A small camera looks ahead from under the nose of a spraying drone, and this part hangs it there. The camera is a drum lying across the aircraft, 23 mm in diameter and 32 mm wide, its edges rounded to 2 mm, with an M3 thread in the middle of each end; its lens reaches 17 mm forward of the drum's axis, and its lead leaves the top. Taking that axis as datum, the underside of the nose plate is 29.5 mm above; the plate is 2.5 mm thick and has two 3.4 mm holes on the centre line, 4 and 16 mm behind the axis. The fitter sets the tilt once, and it must stay set under rotor vibration. The camera weighs 35 g, so a 2 g landing adds little. Drift and rain reach it. Quantity: 500 a year.

The load is tiny; the shape is the problem. A foot, a stem and a yoke point three ways, and a mould would need slides for a piece of which only 500 are made. I print it in PA12 powder, which needs no tool and no supports.

The foot is 22 x 36 mm and 9 mm thick, so that tapping screws through the plate bite 7 mm. A stem of 12 x 6 mm drops to a round hub behind the camera, and the yoke grows from that. The foot's underside stays 9 mm above the drum, which leaves room for the lead.

The yoke's cheeks are 3 mm thick, thin enough for the two M3 screws to draw them onto the drum's ends. Eyes of 18 mm spread that grip, and friction holds the tilt. The yoke's back clears the drum by 2.5 mm, so it turns freely until the screws are tight.

The part in CadQuery (millimetres):

```python
"""Camera bracket. A foot under the chin, a stem, and a hub with a yoke. The origin is the camera's axis; its two screws draw the yoke's cheeks onto it at the tilt that is set."""

import cadquery as cq

CLEAR = {3: 3.4, 4: 4.5, 5: 5.5, 6: 6.6}

FRAME_Z, FRAME_H, DECK_T = 496, 66, 2.5
BEAM_LOW = FRAME_Z - FRAME_H / 2
DECK_LOW = BEAM_LOW - DECK_T
CAMERA_W = 32
CAMERA_Y = -378
CAMERA_Z = 431
CAMERA_FOOT, CAMERA_STEM, CAMERA_HUB, CAMERA_BACK, YOKE_T, YOKE_EYE = (22, 36, 9), (12, 6), (21, 14), 30, 3, 18  # the hub's diameter and length

CAMERA_SCREWS = [(0, CAMERA_Y + y) for y in (4, 16)]

top, outer, front = DECK_LOW - CAMERA_Z, CAMERA_W / 2 + YOKE_T, CAMERA_BACK - CAMERA_HUB[1]

foot = (
    cq.Workplane("XY", origin=(0, CAMERA_BACK + 2 - CAMERA_FOOT[1] / 2, top - CAMERA_FOOT[2]))
    .box(*CAMERA_FOOT, centered=(True, True, False))
    .edges("|Z")
    .fillet(3)
)
stem = (
    cq.Workplane("XY", origin=(0, CAMERA_BACK - 1 - CAMERA_STEM[1] / 2, 0))
    .box(*CAMERA_STEM, top, centered=(True, True, False))
    .edges("|Z")
    .fillet(2)
)
hub = cq.Workplane("XZ", origin=(0, CAMERA_BACK, 0)).circle(CAMERA_HUB[0] / 2).extrude(CAMERA_HUB[1])

inside = (
    cq.Workplane("XY")
    .box(CAMERA_W, front + 1 - YOKE_T, 10, centered=(True, False, True))
    .edges("|Z and >Y")
    .fillet(4)
)
yoke = (
    cq.Workplane("XY")
    .box(2 * outer, front + 1, 10, centered=(True, False, True))
    .edges("|Z and >Y")
    .fillet(7)
    .cut(inside)
)
eye = cq.Workplane("YZ", origin=(CAMERA_W / 2, 0, 0)).circle(YOKE_EYE / 2).extrude(YOKE_T)

pivot = cq.Workplane("YZ").circle(CLEAR[3] / 2).extrude(outer, both=True)
screws = (
    cq.Workplane("XY", origin=(0, 0, top))
    .pushPoints([(x, y - CAMERA_Y) for x, y in CAMERA_SCREWS])
    .circle(2.4 / 2)
    .extrude(-(CAMERA_FOOT[2] - 1))
)

bracket = (
    foot.union(stem)
    .union(hub)
    .union(yoke)
    .union(eye)
    .union(eye.mirror("YZ"))
    .cut(pivot)
    .cut(screws)
)

result = bracket
```
